The flight controller of a small drone carries a motion sensor that must not feel the frame's vibration, about 333 Hz in the hover. Four of these hold the board under the frame plate.

- Board: 1.6 mm thick, 3.2 mm holes.
- Its top face hangs 3.5 mm below the plate.
- An M2 screw comes down through each hole and ends 9.5 mm below the plate. A lock nut 2.2 mm high goes on from below and must engage fully.
- The board may not touch screw, nut or plate.
- 0 to 40 °C; crashes of 250 g.
- Needed: 40,000 a year.

Board and screw must meet only through something soft, so this is a silicone sleeve with a groove for the board. It is pressed in a split mould round a core pin.

The groove is 1.6 mm wide and 3.2 in diameter, matching the board and its hole. The 2 mm bore fits the screw closely and leaves 0.6 mm of rubber all round. Both ends are 4.4 mm across, so a 0.6 mm shoulder holds each face of the board, yet the end still squeezes through the hole.

The upper end is 3.5 mm tall and sets the distance to the plate. The lower end is 1.6 mm. Overall length is 6.7 mm; with the 2.2 mm nut that makes 8.9, inside the screw's 9.5. The nut should only be run on until it touches, since squeezed rubber is stiffer. Isolation has to be tested on a flying craft.

The model, in CadQuery:

```python
"""Board grommet, upright. z = 0 is the board's top face; the plate's underside is at z = 3.5."""

import cadquery as cq

PLATE_TOP = 30  # over the drone's underside, as is FC_TOP
PLATE_T = 2.5
SEAT = PLATE_TOP - PLATE_T  # the plate's underside
BOARD_T = 1.6
FC_TOP = 24
FC_HOLE = 3.2
GROMMET_D, GROMMET_BORE, GROMMET_FOOT = 4.4, 2, 1.6

tall = SEAT - FC_TOP
groove = (
    cq.Workplane("XY", origin=(0, 0, -BOARD_T))
    .circle(GROMMET_D / 2 + 1)
    .circle(FC_HOLE / 2)
    .extrude(BOARD_T)
)
grommet = (
    cq.Workplane("XY", origin=(0, 0, -BOARD_T - GROMMET_FOOT))
    .circle(GROMMET_D / 2)
    .extrude(GROMMET_FOOT + BOARD_T + tall)
    .edges("%CIRCLE")
    .fillet(0.5)
    .faces(">Z")
    .workplane(origin=(0, 0, tall))
    .hole(GROMMET_BORE)
    .cut(groove)
)

result = grommet
```
